Design the deck that joins a robot's frame posts to its shoulder structure. Datum: the robot's axis, x across, y back, z from the floor.

Four posts end at z 448, with M4 nuts at x ±55 and ±69, y ±96. The shoulder structure stands on top, with M4 nuts at x ±115, y ±50. A controller (holes at x ±47, y -27 and -77) and an amplifier (x -72 and -28, y 55 and 83) sit on 8 mm clinch standoffs for 4.2 mm holes. A cable clip bracket takes M3 screws at x -11.5, y 20 and 30. The harness grommet needs a 30 mm hole at (36, 22).

The front cover fixes at y -113.5, x ±118, z 434, with 2.9 mm thread-forming screws, and the back cover at y 113.5, x ±104, z 434, with M3 screws. All cover screws are driven from behind.

A leaning guest puts up to 290 N on one side's pair of feet. Stay within x ±150, y ±140. Indoor use, 1,500 a year.

One bent sheet can do all of this: a flat for posts, shoulders and boards, and two lips for the covers. I use 3 mm aluminium 5052-H32, laser-cut and bent, because weight this high makes the robot easier to tip.

The long edges fold down 26 mm at y ±113.5, where the covers fix. The lips also stiffen the deck where the shoulder feet overhang the posts by up to 60 mm: 290 N x 60 mm = 17 N m. Two lips alone offer 2 x 3 x 26²/6 = 676 mm³, so the stress in them is about 26 MPa. The flat sheet between feet and lips bends more, and is to be tested.

The rear lip has 8 mm holes at x ±118, through which a long driver reaches the front cover's screws. Clinch nuts at x ±104 take the back cover. Post and shoulder holes are 5 mm for M4, so bent parts can settle before tightening. A 78 x 40 mm window under the controller lets air through and saves weight. Two further cut-outs flank the middle.

CAD program (OpenSCAD, mm):

```openscad
// Top deck.

$fn = 96;

M3 = 3;
M3_CLEAR = 3.4;
M4_CLEAR = 4.5;
DRIVER_WAY = 8;  // hole through which a front cover screw and its driver pass
CLINCH_HOLE = 4.2;  // hole for an M3 clinch nut
STANDOFF_HOLE = 4.2;
PLATE = 3;
TOP_DECK_Z = 448;
TOP_DECK_Y = 113.5;
TOP_DECK_LIP = 26;
POST_X = 62;
POST_Y = 110;
POST_PITCH = 14;  // between the screws of a pair
POST_FIX = 14;  // from the web to the end screws
FRAME_X = 134;  // the deck's ends, flush with the shoulder structure
FRONT_FIX_X = 118;
BACK_FIX_X = 104;
LIP_FIX_Z = 434;
FOOT_FIX = [115, 50];
BOARD_FIX = [25, 47];
BOARD_WINDOW = [40, 78, 8];  // in the sheet under the controller, for air and less weight
BODY_BOARD_Y = -52;
AMPLIFIER_AT = [-50, 69];
AMPLIFIER_FIX = [22, 14];
TOP_GROMMET = 30;
TOP_GROMMET_AT = [36, 22];
NECK_CLIP = 11.5;
CLIP_BRACKET_FIX = [for (y = [20, 30]) [-NECK_CLIP, y]];

top = TOP_DECK_Z + PLATE;
eps = 0.1;

module four(p) {
    for (i = [1, -1], j = [-1, 1])
        translate([i * p[0], j * p[1]]) children();
}

module rounded_rectangle(x, y, r) {
    offset(r) square([x - 2 * r, y - 2 * r], center = true);
}

// An upright section with its two upper corners rounded.
module arch(half_width, low, high, r) {
    hull() {
        for (i = [1, -1])
            translate([i * (half_width - r), high - r]) circle(r);
        translate([-half_width, low]) square([2 * half_width, 1]);
    }
}

// The sheet, bent at an inside radius of its thickness.
module folded_sheet() {
    low = top - TOP_DECK_LIP;
    rotate([90, 0, 90])
        linear_extrude(2 * FRAME_X, center = true)
            difference() {
                arch(TOP_DECK_Y, low, top, 2 * PLATE);
                arch(TOP_DECK_Y - PLATE, low - eps, TOP_DECK_Z, PLATE);
            }
}

module deck_openings() {
    translate(TOP_GROMMET_AT) circle(d = TOP_GROMMET);
    translate([-60, 14]) rounded_rectangle(70, 64, 10);
    translate([80, 0]) rounded_rectangle(32, 120, 10);
    translate([0, BODY_BOARD_Y]) rotate(90)
        rounded_rectangle(BOARD_WINDOW[0], BOARD_WINDOW[1], BOARD_WINDOW[2]);

    // posts and feet
    for (i = [1, -1])
        four([POST_X + i * POST_PITCH / 2, POST_Y - POST_FIX])
            circle(M4_CLEAR / 2 + 0.25);
    four(FOOT_FIX) circle(M4_CLEAR / 2 + 0.25);

    // standoffs of the controller and the amplifier
    translate([0, BODY_BOARD_Y]) rotate(-90)
        four(BOARD_FIX) circle(d = STANDOFF_HOLE);
    translate(AMPLIFIER_AT)
        four(AMPLIFIER_FIX) circle(d = STANDOFF_HOLE);

    for (p = CLIP_BRACKET_FIX)
        translate(p) circle(d = M3);
}

module lip_holes() {
    for (i = [1, -1]) {
        // through both lips
        for (fix = [[FRONT_FIX_X, M3_CLEAR + 0.4], [BACK_FIX_X, CLINCH_HOLE]])
            translate([i * fix[0], 0, LIP_FIX_Z]) rotate([-90, 0, 0])
                cylinder(d = fix[1], h = 2 * (TOP_DECK_Y + eps), center = true);
        translate([i * FRONT_FIX_X, 0, LIP_FIX_Z]) rotate([-90, 0, 0])
            cylinder(d = DRIVER_WAY, h = TOP_DECK_Y + eps);
    }
}

difference() {
    folded_sheet();
    translate([0, 0, TOP_DECK_Z - eps])
        linear_extrude(PLATE + 2 * eps) deck_openings();
    lip_holes();
}
```
